- Ties the front of a tool cage to its back, along the right side, which is otherwise open.
- Datum: x from the cage's middle, y back from its front face, z up from its underside.
- The front's folded edge ends at y = 12 and the back plate starts at y = 308. Both are steel, with their outsides at x = 56, and reach z = 148.
- Four dispersers stand inside, their housings out to x = 48. Above z = 168 they jut out over the side.
- Clamp screws at z = 15 are turned from this side with a key, and hands reach in to the dispersers.
- A hand may lean on the cage's front edge with 150 N; count half of it for this side.
- One a machine, 60 a year.

The gap to bridge is 296 mm, and a flat strip does it. It is laser cut from 2 mm DC01, fits between front and back, flush with their outsides, and is welded to both. To the dispersers it leaves 6 mm.

It sits at the top, from z = 106 to 148, because the clamp screws need the space below. Its height of 42 mm carries the load: if the strip alone took 75 N, fixed at both ends, it would bend with 75 × 296/2 = 11,100 N mm. Over a section modulus of 2 × 42²/6 = 588 mm³ that is 19 N/mm², little for this steel. It needs no folds. It is powder coated with the welded cage.

Straight from the laser, its edges could cut the hands that reach in past them. So they are broken by 0.2 to 0.3 mm, by brush or tumbler, before the strip is welded in. The program draws them square.

The part in CadQuery (millimetres):

```python
"""Cage band. x is from the cage's middle; the cage's front face is at y = 48 here, and its underside at z = 549."""

import cadquery as cq

SHEET = 2
CAGE_X = 56
CAGE_Y = (48, 362)
CAGE_Z = (549, 697)
CAGE_BACK = 6
BAND_H = 42
CAGE_RETURN = 12

CAGE_INSIDE = (CAGE_Y[0] + CAGE_RETURN, CAGE_Y[1] - CAGE_BACK)

# The edges are broken 0.2 to 0.3 by brush or tumbler before welding; they are drawn square
band = (
    cq.Workplane("XY")
    .box(SHEET, CAGE_INSIDE[1] - CAGE_INSIDE[0], BAND_H, centered=False)
    .translate((CAGE_X - SHEET, CAGE_INSIDE[0], CAGE_Z[1] - BAND_H))
)

result = band
```
